A video unit sits in the tail bay of a quadcopter, between a deck and a top plate 28 mm apart. Please close the bay's right side against knocks and grass, yet let flight air through: the unit runs hot.

Datum: the front post's axis, on the deck. Both posts are 5 mm in diameter. The rear one stands 64.5 mm behind the front one and 3.6 mm nearer the machine's centre line. The panel goes on from above before the top plate, and the posts may hold it. On the rear post only the lowest 8.5 mm is free; another part takes the rest, with rings 7.8 mm in diameter.

The unit is 30 mm square and centred 33 mm behind the datum. Its side lies 2.3 mm inboard of the datum. Outboard, stay within 10 mm of the datum, clear of the propeller. Crashes are frequent. Quantity: 1,500 a year.

A stiff cover could crack in a crash, so the panel is moulded in TPU, which bends and comes back. It needs no screws: sleeves with 5.2 mm bores slide down the two posts, and the top plate keeps them there.

The front sleeve is two rings with the post bare between them. The rear sleeve ends at 8.5 mm, where the other part begins. A wall 2.2 mm thick joins them, with its inner face 2.5 mm clear of the unit.

Air enters a forward-facing scoop at the front post, which stands 6.7 mm outboard, and a duct leads it through the wall. It can leave by a window 30 mm long and 11 mm high beside the unit. Round the window the wall is sunk by 0.5 mm.

The top and bottom faces lean 1 degree from a parting line through both posts, so they release from the mould. The bores and the scoop's mouth lie across its pull: pins and a slide must form them, and draw out first. A lead-in at the foot of each bore helps it onto the posts.

CAD program (build123d, mm):

```python
"""Right side panel.

The brief's datum, the front post's axis on the deck, is at (35, 17.3, 14); x runs toward the tail, y outboard and z up.
"""

import math
from build123d import *

PLATE_T = 3
ARM_T = 5
STANDOFF_L = 28
BOTTOM_Z = PLATE_T
ARM_Z = BOTTOM_Z + PLATE_T
MIDDLE_Z = ARM_Z + ARM_T
DECK_Z = MIDDLE_Z + PLATE_T
TOP_Z = DECK_Z + STANDOFF_L
LEAD_IN = 0.3
MID_POST = (35, 17.3)
REAR_POST = (99.5, 13.7)
STANDOFF_D = 5
DRAFT = 1  # the walls of the TPU mouldings lean by this
SLEEVE_D, SLEEVE_BORE = 7.8, STANDOFF_D + 0.2
PANEL_X, PANEL_IN, PANEL_OUT = (37.8, 95.4), 17.5, 19.7
PANEL_KNEE_X = 90.5
PANEL_WALL = [(PANEL_X[0], 16.7, 0), (41, PANEL_IN, 0), (PANEL_KNEE_X, PANEL_IN, 3), (PANEL_X[1], 14.7, 0), (PANEL_X[1], 18.7, 0),
              (PANEL_KNEE_X, PANEL_OUT, 4), (52, PANEL_OUT, 0), (PANEL_X[0], 20.2, 0)]
PANEL_GAP_Z = (21.5, 37.5)
TAIL_Z = 22.5
PANEL_WINDOW_AT, PANEL_WINDOW = (67, 28.5), (30, 11, 0.8)
FIELD_END_X, FIELD_DEPTH, SILL_Z, FIELD_BEVEL = 84, 0.5, 22, (0.8, 1.5)  # the sunk field round the window
SEAM_W, SEAM_DEPTH = 0.7, 0.3
SEAM_Z = (18, 31.3)
PANEL_SEAM_X, SCOOP_SEAM_X, SCOOP_CREASE_X = 89.5, 46, (40, 50.5)
SCOOP_X, SCOOP_Y = 38.3, 24
SCOOP_ROOT_X, SCOOP_ROOT_Y = 51.5, 18
SCOOP_PLAN = [(SCOOP_X, SCOOP_ROOT_Y), (SCOOP_ROOT_X, SCOOP_ROOT_Y), (SCOOP_ROOT_X, PANEL_OUT), (45.7, 22.8, 3), (SCOOP_X, SCOOP_Y)]
SCOOP_SECTION = [(SCOOP_ROOT_Y, 14.3), (21.3, 14.4), (SCOOP_Y + 0.1, 17, 2), (SCOOP_Y + 0.1, 35, 4), (20.3, 41.6), (SCOOP_ROOT_Y, 41.7)]
DUCT_PLAN = [(SCOOP_X, 20.3), (40.5, 20.1), (41, 16), (49, 16), (48.5, 19.6), (45.3, 21.6, 2), (SCOOP_X, 22.8)]
DUCT_Z = (17.7, 35)


def outline(corners):
    """The face inside a polygon whose corners are rounded, each to its own radius."""
    if sum(a[0] * b[1] - a[1] * b[0] for a, b in zip(corners, corners[1:] + corners[:1])) < 0:
        corners = corners[::-1]
    points = [Vector(c[0], c[1]) for c in corners]
    bends = []
    for k, (p, corner) in enumerate(zip(points, corners)):
        radius = corner[2] if len(corner) > 2 else 0
        back, ahead = (points[k - 1] - p).normalized(), (points[(k + 1) % len(points)] - p).normalized()
        half = math.radians(back.get_angle(ahead)) / 2
        reach, rise = radius / math.tan(half), radius / math.sin(half) - radius
        bends.append((p + back * reach, p + (back + ahead).normalized() * rise, p + ahead * reach) if radius else (p,))
    edges = []
    for bend, following in zip(bends, bends[1:] + bends[:1]):
        if len(bend) == 3:
            edges.append(Edge.make_three_point_arc(*bend))
        edges.append(Edge.make_line(bend[-1], following[0]))
    return Face(Wire(edges))


def drafted_band(z0, z1, way):
    """A section across the panel's parting, between two heights: it narrows (way 1) or widens (way -1) to both sides."""
    reach = STANDOFF_L / 2
    lean = way * reach * math.tan(math.radians(DRAFT))
    return outline([(-reach, z0 + lean), (0, z0), (reach, z0 + lean), (reach, z1 - lean), (0, z1), (-reach, z1 - lean)])


def sleeve_bore(length):
    """The room of a standoff in a sleeve, with a lead-in at its lower end."""
    with BuildPart() as room:
        with BuildSketch(Plane.XZ):
            add(outline([(0, 0), (SLEEVE_BORE / 2 + LEAD_IN, 0), (SLEEVE_BORE / 2, LEAD_IN), (SLEEVE_BORE / 2, length), (0, length)]))
        revolve(axis=Axis.Z)
    return room.part


def scoop_duct():
    """The air way from the scoop's mouth through the panel's wall."""
    with BuildPart() as room:
        with BuildSketch():
            add(outline(DUCT_PLAN))
        extrude(amount=TOP_Z)
        with BuildSketch(Plane((0, SCOOP_Y, 0), x_dir=(0, 1, 0), z_dir=(1, 0, 0))):
            add(drafted_band(*DUCT_Z, -1))
        extrude(amount=REAR_POST[0], mode=Mode.INTERSECT)
    return room.part


def panel_seams():
    """Shallow grooves: one upright and one across on the scoop, one upright behind the field."""
    (z0, z1), (x0, x1) = SEAM_Z, SCOOP_CREASE_X
    with BuildPart() as room:
        with BuildSketch(Plane.XZ.offset(-SCOOP_Y)):
            with Locations(*[(x, (z0 + z1) / 2) for x in (SCOOP_SEAM_X, PANEL_SEAM_X)]):
                Rectangle(SEAM_W, z1 - z0)
            with Locations(((x0 + x1) / 2, z1)):
                Rectangle(x1 - x0, SEAM_W)
        extrude(amount=SCOOP_Y - PANEL_OUT + SEAM_DEPTH)
        with BuildSketch():
            with Locations((0, -SEAM_DEPTH)):
                add(outline(SCOOP_PLAN))
        extrude(amount=TOP_Z, mode=Mode.SUBTRACT)
    return room.part


duct, seams, bore, field = scoop_duct(), panel_seams(), sleeve_bore(STANDOFF_L), PANEL_OUT - FIELD_DEPTH
along = (Vector(REAR_POST) - Vector(MID_POST)).normalized()
parting = Plane(MID_POST, x_dir=Vector(0, 0, 1).cross(along), z_dir=along)
outside = Plane.XZ.offset(-PANEL_OUT)
with BuildPart() as part:
    with BuildSketch(Plane.XY.offset(DECK_Z)):
        add(outline(PANEL_WALL))
        with Locations(MID_POST):
            Circle(SLEEVE_D / 2)
    extrude(amount=STANDOFF_L)
    # The front sleeve is two rings, with the standoff bare between them
    with BuildSketch(Plane((0, MID_POST[1], 0), x_dir=(0, 1, 0), z_dir=(1, 0, 0))):
        add(drafted_band(*PANEL_GAP_Z, -1))
    extrude(amount=PANEL_X[0], mode=Mode.SUBTRACT)
    # The rear sleeve ends where the other part on its post begins
    with BuildPart():
        with BuildSketch(Plane.XY.offset(DECK_Z)):
            add(outline([PANEL_WALL[3], REAR_POST, (REAR_POST[0] + 1, REAR_POST[1] + SLEEVE_D / 2 - 0.2), PANEL_WALL[4]]))
            with Locations(REAR_POST):
                Circle(SLEEVE_D / 2)
        extrude(amount=STANDOFF_L)
        with BuildSketch(parting):
            add(drafted_band(0, TAIL_Z, 1))
        extrude(amount=REAR_POST[0], mode=Mode.INTERSECT)
    with BuildSketch(parting):
        add(drafted_band(DECK_Z, TOP_Z, 1))
    extrude(amount=REAR_POST[0], both=True, mode=Mode.INTERSECT)
    # Air scoop
    with BuildPart():
        with BuildSketch():
            add(outline(SCOOP_PLAN))
        extrude(amount=TOP_Z)
        with BuildSketch(Plane.YZ):
            add(outline(SCOOP_SECTION))
        extrude(amount=REAR_POST[0], mode=Mode.INTERSECT)
    add(duct, mode=Mode.SUBTRACT)
    with BuildSketch(outside):
        with Locations(PANEL_WINDOW_AT):
            RectangleRounded(*PANEL_WINDOW)
    extrude(amount=PANEL_OUT - PANEL_IN, taper=3 * DRAFT, mode=Mode.SUBTRACT)
    # The field is sunk above the sill and bevelled at the top; below the sill it leans in
    with BuildSketch(Plane.YZ.offset(SCOOP_ROOT_X)):
        add(outline([(PANEL_OUT, SILL_Z), (field, SILL_Z), (field, TOP_Z - FIELD_BEVEL[1]), (field - FIELD_BEVEL[0], TOP_Z), (SCOOP_Y, TOP_Z)]))
        add(outline([(PANEL_OUT, SILL_Z - FIELD_BEVEL[1]), (field, DECK_Z), (SCOOP_Y, DECK_Z)]))
    extrude(amount=FIELD_END_X - SCOOP_ROOT_X, mode=Mode.SUBTRACT)
    add(seams, mode=Mode.SUBTRACT)
    with Locations((*MID_POST, DECK_Z), (*REAR_POST, DECK_Z)):
        add(bore, mode=Mode.SUBTRACT)

result = part.part
```
